Please design the shaft of an outrunner motor that lifts a drone. Datum is the lower face of the lower bearing, heights upward. Two 6800 bearings (10 mm bore, 5 mm wide) sit at 0 to 5 and 24 to 29 mm, with a spacer between their inner rings. The rotating bell's aluminium cap has a 10 mm bore from 29 to 33.5 mm, then a counterbore of 13.5 mm up to its top at 35. The propeller hub stands on that top and must be centred by its 8 mm hole. Inner rings and spacer have to be clamped against the cap from below. The propeller lifts the cap with up to 100 N at 5,900 rpm. Its torque does not pass through the shaft. Spray, -20 to 50 °C, no shaft seal. 18,000 a year.

Thrust tries to lift the cap off the bearings, so the shaft works as a tension bolt. A 13 mm head lies in the cap's counterbore, and an M4 thread in the lower end takes a screw and washer. The shaft ends 0.5 mm above the lower bearing's face, so the washer clamps the rings and spacer before it can touch the shaft.

The diameter is 10 mm through the bearings and 10.03 mm in the cap, for a press fit. Above the head, a 7.9 mm pilot rises 3 mm into the hub and centres it. Round the threaded hole 66 mm² remain, so 100 N adds only 1.5 MPa.

With no seal the shaft gets wet, and the bearing seats must not wear. Stainless 420 answers both, since it can be hardened. The shaft is turned and tapped, hardened, then ground at the bearings and the cap.

The model, in build123d:

```python
"""Rotor shaft, upright along z. The lower face of the lower bearing, the brief's datum, lies at z = 8 (CARRIER_FOOT)."""

from build123d import *

CARRIER_FOOT = 8
POST_TOP = 37
SHAFT_D = 10
BELL_TOP = 43
SHAFT_HEAD_D, SHAFT_HEAD, SHAFT_PILOT_D, SHAFT_TOP, PRESS = 13, 41.5, 8, 46, 0.03
SHAFT_END = CARRIER_FOOT + 0.5  # short of the lower ring's face, so that the screw clamps inner rings and spacer


def turned(points, axis=Axis.Z, mode=Mode.ADD):
    """Revolves an outline of (radius, height) in the part that is being built."""
    revolve(Face(Wire.make_polygon([(r, 0, h) if axis == Axis.Z else (h, 0, r) for r, h in points])), axis, mode=mode)


SHAFT_TAP, SHAFT_DRILL = 9, 12

r, c = SHAFT_D / 2, 0.4
with BuildPart() as shaft:
    turned([(2, SHAFT_END), (r - c, SHAFT_END), (r, SHAFT_END + c), (r, POST_TOP), (r + PRESS / 2, POST_TOP + c), (r + PRESS / 2, SHAFT_HEAD), (SHAFT_HEAD_D / 2, SHAFT_HEAD),
            (SHAFT_HEAD_D / 2, BELL_TOP - 0.2), (SHAFT_PILOT_D / 2 - 0.05, BELL_TOP - 0.2), (SHAFT_PILOT_D / 2 - 0.05, SHAFT_TOP - c), (SHAFT_PILOT_D / 2 - c, SHAFT_TOP), (0, SHAFT_TOP),
            (0, SHAFT_END + SHAFT_DRILL + 1), (1.65, SHAFT_END + SHAFT_DRILL), (1.65, SHAFT_END + SHAFT_TAP), (2, SHAFT_END + SHAFT_TAP)])

result = shaft.part
```
